Over the mouth of an 850 °C furnace, each half of a brick lintel, 3.6 litres and at most 40 N, must hang from the steel frame above it. The hanger drops through a 10.4 x 3.4 mm slot in the frame's 3 mm top flange and 11 mm holes in board and brick, to a pocket 42 mm wide and 8 deep in the lintel's underside, whose seat lies 156 mm below the flange's upper face. There it carries a 2 mm thick washer with a 10.4 x 3.4 slot and a 6.4 mm bore, which is pushed on from below and locks by a quarter turn; nothing may stand out below the brick, and 120 hangers are needed a year.

A thread would seize at this heat, so the stud is a flat strip with a head at the top and two notches near the bottom. It is laser-cut from 3 mm stainless 310, which withstands the furnace's heat, and it needs no bending or machining.

The shank is 10 x 3 mm, to suit the slots. The head is 20 wide, so it rests on 4.8 mm of flange at each end. The notches leave a neck of 5 x 3, which measures 5.8 across its corners and turns freely in the washer's 6.4 bore. They are 3 mm high for a 2 mm washer, and the spare 1 mm lies below the seat: with just 2 mm between seat and tip, the washer would not turn under a brick that sits even slightly low. So the shank is 163 mm long under the head, with the notches 156 to 159 mm below the head; the washer turns under a brick up to 1 mm low, and a brick at its right height may sink 1 mm before the washer carries it.

After the quarter turn, the tip carries the washer on 1.8 mm at each side: 40 N / (2 x 1.8 x 3 mm²) = 3.7 MPa, low enough for hot 310. The tip is 4 mm high and ends 1 mm inside the pocket.

The part in build123d (millimetres):

```python
"""Lintel stud."""

from build123d import *

LOW, HIGH = (Align.CENTER, Align.CENTER, Align.MIN), (Align.CENTER, Align.CENTER, Align.MAX)
BODY_H = 1040
BODY_Z0 = 630
BODY_Z1, BODY_ZM = BODY_Z0 + BODY_H, BODY_Z0 + BODY_H / 2
SHEET = 2
COLLAR_H = 864
COLLAR_B = 76
COLLAR_Z1 = BODY_ZM + COLLAR_H / 2
STUD_W, STUD_T, STUD_NECK, STUD_TIP = 10, 3, 5, 4
LOCK_WASHER_D = 40
LINTEL_POCKET = (LOCK_WASHER_D + 2, 8)  # in its underside, for the washer
LINTEL_SEAT_Z = COLLAR_Z1 - COLLAR_B + LINTEL_POCKET[1]
WASHER_PLAY = 1  # below the seat; the washer still turns under a brick that sits so much low
grip = BODY_Z1 - LINTEL_SEAT_Z + WASHER_PLAY

with BuildPart() as stud:
    Box(2 * STUD_W, STUD_T, STUD_TIP, align=LOW)
    Box(STUD_W, STUD_T, grip + SHEET + STUD_TIP, align=HIGH)
    with Locations((0, 0, -grip - SHEET)):
        with GridLocations(STUD_W, 0, 2, 1):
            Box(STUD_W - STUD_NECK, STUD_T, STUD_T, align=LOW, mode=Mode.SUBTRACT)  # the washer turns in these notches

result = stud.part
```
